The front of a robot's foot needs a cover over its force sensors. It takes scuffs and light knocks, but no body weight. Left and right feet are alike; 40 covers a year.

Datum: the underside of the 3 mm sole plate, directly below the ankle.

- The plate has 3.4 mm holes for 2.9 mm tapping screws from below, at 108 ahead and 50.5 to either side, and at 203 ahead on the middle line.
- Inside, two 10 mm screw heads stand 33 high, 182 ahead and 28 to either side. The sole plate itself reaches 211 ahead.
- A rubber guard wraps the toe up to 12 high. Its inner face lies 221.6 ahead.
- Behind, the cover meets the foot's upper along a line that rises almost upright from 86 ahead at the sole to 85 ahead at 37 high, and from there leans forward to 124 ahead at 75 high. The bend is rounded to a radius of 30.
- Indoor use; the cover must come off from below.

A rounded bulb with inside lugs would need a mould with moving cores, which 40 a year don't repay. I sinter it from PA12 and paint it.

The wall is 2.5 mm and follows a smooth skin that rises to 61 mm, well over the 33 mm screw heads. The front lies just inside the rubber guard, so the guard takes the first knock.

Three lugs stand on the sole plate at the given holes. They are 8 high with 2.3 mm pilot holes, in which the 2.9 mm screws cut their own thread. Each lug runs out into the wall, so a knock passes into the plate without bending a free post.

A bead 1.5 proud and 4 high follows the sole along both sides. It stops short of the toe, where the guard begins. Each side also has three 4 mm holes and one of 7 mm near the rear edge.

CAD program (build123d, mm):

```python
"""Toe cap. The origin is the ankle's centre, 85 above the brief's datum; -y points ahead and z up."""

import math
from functools import cache
from build123d import *

SHELL = 2.5
PILOT = {2.2: 1.7, 2.9: 2.3, 4.2: 3.3, 4.8: 3.8}
ANKLE_Z = 97
X = Vector(1, 0, 0)
OUT = Rot(0, 90, 0)
SOLE = 12
BACKING = 3
SOLE_TOP = SOLE - ANKLE_Z
COVER_LUGS = {"toe": ((-50.5, -108), (50.5, -108), (0, -203)), "upper": ((-47, -60), (47, -60)), "heel": ((-41, -12), (41, -12), (0, 53))}
TOE_ROWS = ((-90, 0, 66, -220, -20, 2.5), (-66, 0, 66, -221, -22, 2.5), (-50, 0, 61, -212, -34, 2.4), (-38, 0, 51, -196, -52, 2.3),
            (-28, 0, 33, -170, -78, 2.2), (-24, 0, 8, -138, -110, 2))  # the toe cap is a bulb of its own, over the upper
TOE_CAP = ((-260, -100), (-86, -100), (-85, -48, 30), (-124, -10), (-260, -10))
TOE_VENTS = ((-94, -55, 4), (-92, -63, 4), (-92, -71, 4), (-104, -66, 7))
WELT = (1.5, 4)  # a bead along the sole: how far it stands out, and its height
TOE_GUARD = (-208, -73)


def belt(*wheels):
    """A face whose edge runs anticlockwise round wheels (u, v, r): a negative r is a hollow, 0 a sharp corner."""
    runs = []
    for a, b in zip(wheels, wheels[1:] + wheels[:1]):
        span = Vector(b[:2]) - Vector(a[:2])
        out = span.normalized().rotate(Axis.Z, -math.degrees(math.acos((a[2] - b[2]) / span.length)))
        runs.append((Vector(a[:2]) + out * a[2], Vector(b[:2]) + out * b[2]))
    edges = []
    for (came, end), (start, on) in zip(runs[-1:] + runs, runs):
        if (start - end).length > 1e-6:
            edges.append(Edge.make_tangent_arc(end, end - came, start))
        edges.append(Edge.make_line(start, on))
    return Face(Wire(edges))


def contour(*corners):
    """A face through corners (u, v); a third number rounds that corner."""
    if sum(a[0] * b[1] - a[1] * b[0] for a, b in zip(corners, corners[1:] + corners[:1])) < 0:
        corners = corners[::-1]
    wheels = []
    for before, here, after in zip(corners[-1:] + corners, corners, corners[1:] + corners[:1]):
        p, r = Vector(here[:2]), here[2] if len(here) > 2 else 0
        a, b = (Vector(before[:2]) - p).normalized(), (Vector(after[:2]) - p).normalized()
        centre = p + (a + b) * (r / a.cross(b).length) if r else p
        wheels.append((centre.X, centre.Y, math.copysign(r, b.cross(a).Z)))
    return belt(*wheels)


def along_x(face, x0=-300, x1=300):
    return Solid.extrude(Plane.YZ.offset(x0) * face, (x1 - x0, 0, 0))


def along_z(face, z0, z1):
    return Solid.extrude(Plane.XY.offset(z0) * face, (0, 0, z1 - z0))


def block(x0, x1, y0, y1, z0, z1):
    return Solid.make_box(abs(x1 - x0), y1 - y0, z1 - z0, Plane((min(x0, x1), y0, z0)))


def rod(place, d, z0, z1):
    return Solid.make_cylinder(d / 2, z1 - z0, Plane((0, 0, z0))).moved(place)


def cut(*tools):
    add(list(tools), mode=Mode.SUBTRACT)


def evenly(rows, count):
    """Rows at even steps, on curves that pass through the given ones and never overshoot them."""
    steps = [math.hypot(b[0] - a[0], max(abs(v - u) for u, v in zip(a[1:5], b[1:5]))) for a, b in zip(rows, rows[1:])]
    rates = [[(v - u) / h for u, v in zip(a, b)] for a, b, h in zip(rows, rows[1:], steps)]
    slopes = [rates[0], *([2 * p * q / (p + q) if p * q > 0 else 0 for p, q in zip(a, b)] for a, b in zip(rates, rates[1:])), rates[-1]]
    out = []
    for i in range(count):
        s, k = i * sum(steps) / (count - 1), 0
        while k < len(steps) - 1 and s > steps[k]:
            s, k = s - steps[k], k + 1
        t, h = s / steps[k], steps[k]
        out.append([(1 + 2 * t) * (1 - t) ** 2 * a + t * (1 - t) ** 2 * h * p + t * t * (3 - 2 * t) * b + t * t * (t - 1) * h * q
                    for a, b, p, q in zip(rows[k], rows[k + 1], slopes[k], slopes[k + 1])])
    return out


def girth(z, x, half, front, rear, full, egg=0):
    """The closed outline of one row, in a left and a right half."""
    points = []
    for k in range(24):
        c, s = -math.sin(k * math.pi / 12), math.cos(k * math.pi / 12)
        r = (abs(c) ** full + abs(s) ** full) ** (-1 / full)
        points.append(Vector(x + half * r * c * (1 - egg * r * s), (front + rear) / 2 + (rear - front) / 2 * r * s, z))
    return Wire([Edge.make_spline(half, tangents=[X * way * abs(half[1].X - x), -X * way * abs(half[-2].X - x)], parameters=list(range(13)), scale=False)
                 for half, way in ((points[:13], -1), (points[12:] + points[:1], 1))])


@cache
def skin(rows, under=0, count=14):
    """The smooth solid through the rows, or the one that lies so far under its surface."""
    rows, sections = evenly(rows, count), []
    for k, (z, x, half, front, rear, *shape) in enumerate(rows):
        a, b = rows[max(k - 1, 0)], rows[min(k + 1, count - 1)]
        slopes = [way * (b[i] - a[i]) / (b[0] - a[0]) for i, way in ((2, 1), (3, -1), (4, 1))]
        rise = under * math.sin(math.atan(sum(slopes) / 3))
        grow = [slope * rise - under * math.hypot(1, slope) for slope in slopes]
        sections.append(girth(z + rise, x, half + grow[0], front - grow[1], rear + grow[2], *shape))
    return Solid.make_loft(sections)


def foot_cover(rows, outline, welt_from, count=14):
    """A cap of the shoe, with its welt."""
    room = along_x(contour(*outline)) & block(-99, 99, -260, 110, SOLE_TOP, 0)
    add([skin(rows, 0, count) & room, skin(rows, -WELT[0], count) & (room & block(-99, 99, welt_from, 110, SOLE_TOP, SOLE_TOP + WELT[1]))])
    cut(skin(rows, SHELL, count))


def foot_lugs(cover, rows, count=14):
    """They stand on the sole plate, and are screwed on from below."""
    low, lugs = SOLE_TOP + BACKING, []
    for x, y in COVER_LUGS[cover]:
        wall = (math.copysign(80, x), y) if x else (0, y + math.copysign(40, y))
        lugs.append(along_z(belt((x, y, 3.8), (*wall, 3.8)), low, low + 8) - rod(Pos(x, y, low), PILOT[2.9], 0, 8))
    add(skin(rows, 1.8, count).intersect(Compound(lugs)).solids())


with BuildPart() as cap:
    foot_cover(TOE_ROWS, TOE_CAP, TOE_GUARD[0] + 6, 12)
    cut(*(rod(Pos(0, y, z) * OUT, d, -80, 80) for y, z, d in TOE_VENTS))
    foot_lugs("toe", TOE_ROWS, 12)

result = cap.part
```
